A servo motor's rotor has two rows of magnets, each on a core of its own that carries their flux. One part number is to serve both places: two a motor, 10,000 a year.

- Shaft: 15 mm p5 seat, 13.3 mm long for each core. A 3 mm key stands 1.2 mm above the seat and runs under both. The shaft is 17 mm across ahead of the seats and 14 mm behind.
- Magnets: eight a row, 12.7 mm long, 40° wide, inner radius 12 mm. They are glued, then banded, and need placing without a jig.
- The two rows meet in the middle and must stand 7.5° apart.
- Torque: 0.75 N m peak for each core, at up to 8000 rpm.
- Balancing: each outer end needs room to add up to 2.5 g mm.
- A core may reach 5 mm past the outer end of its seat.
- Inertia must stay low.

Every feature can be formed along the axis, so the core is pressed from steel powder and sintered. Only the bore is then reamed, to H6, for a press fit on the shaft.

The body is 24 mm across, to suit the magnets. Ribs 0.9 mm wide and 0.5 mm high stand between them, and a shoulder closes the row 12.8 mm from the inner face. Each 12.7 mm magnet thus finds its place with 0.1 mm to spare.

The magnet pattern is turned 3.75° from the keyway. With one core turned over, the offsets oppose and the rows stand 7.5° apart, so one die makes both.

A rim runs 4 mm past the seat, with a 20.6 mm bore that clears the 17 mm shaft. Balancing putty goes inside it, where spin presses it outward. The keyway is 1.4 mm deep and leaves 3.1 mm of wall. Both ends of the bore are chamfered 0.4 mm to start the press fit.

CAD program (build123d, mm):

```python
"""Rotor core."""

from functools import cache
from build123d import *

POLES, ROW_OFFSET = 8, 7.5
CORE_D = 24
CORE_BORE = 15
CORE_L = 13.3
CORE_EDGE = 0.4
RIB_W, RIB_H, MAGNET_POCKET = 0.9, 0.5, 12.8  # ribs and a shoulder place each magnet
RIM_BORE = 20.6
RIM_L = 4
CORE_KEY = 3
HUB_KEYWAY_DEPTH = 1.4
RIM_D = CORE_D + 2 * RIB_H
POLE_ANGLES = [90 + ROW_OFFSET / 2 + k * 360 / POLES for k in range(POLES)]  # half the offset from the keyway; the front core is turned over
LOW = (Align.CENTER, Align.CENTER, Align.MIN)


def outline(points, plane=Plane.XZ):
    """A closed outline; in the XZ plane it is the half section (radius, z) of a round piece."""
    if sum(a[0] * b[1] - a[1] * b[0] for a, b in zip(points, [*points[1:], points[0]])) < 0:
        points = points[::-1]
    with BuildSketch(plane) as sketch:
        Polygon(*points, align=None)
    return sketch.sketch


def core_opening(bore):
    """The bore with its keyway."""
    with BuildSketch() as opening:
        Circle(bore / 2)
        RectangleRounded(CORE_KEY, CORE_BORE / 2 + HUB_KEYWAY_DEPTH, 0.2, align=(Align.CENTER, Align.MIN))
    return opening.sketch


@cache
def core_outside():
    """Carries one row of magnets. It meets the other core at z = 0, and ends in the rim for the balancing putty."""
    with BuildPart() as core:
        with BuildSketch():
            Circle(CORE_D / 2)
            with PolarLocations(CORE_D / 2, POLES, POLE_ANGLES[0] + 180 / POLES):
                Rectangle(4 * RIB_H, RIB_W)
            Circle(RIM_D / 2, mode=Mode.INTERSECT)
        extrude(amount=MAGNET_POCKET)
        with Locations((0, 0, MAGNET_POCKET)):
            Cylinder(RIM_D / 2, CORE_L + RIM_L - MAGNET_POCKET, align=LOW)
        with Locations((0, 0, CORE_L)):
            Cylinder(RIM_BORE / 2, RIM_L, align=LOW, mode=Mode.SUBTRACT)
    return core.part


r = CORE_BORE / 2
with BuildPart() as core:
    add(core_outside())
    extrude(core_opening(CORE_BORE), amount=CORE_L, mode=Mode.SUBTRACT)
    revolve(outline([(0, 0), (r + CORE_EDGE, 0), (r, CORE_EDGE), (r, CORE_L - CORE_EDGE), (r + CORE_EDGE, CORE_L), (0, CORE_L)]), Axis.Z, mode=Mode.SUBTRACT)

result = core.part
```
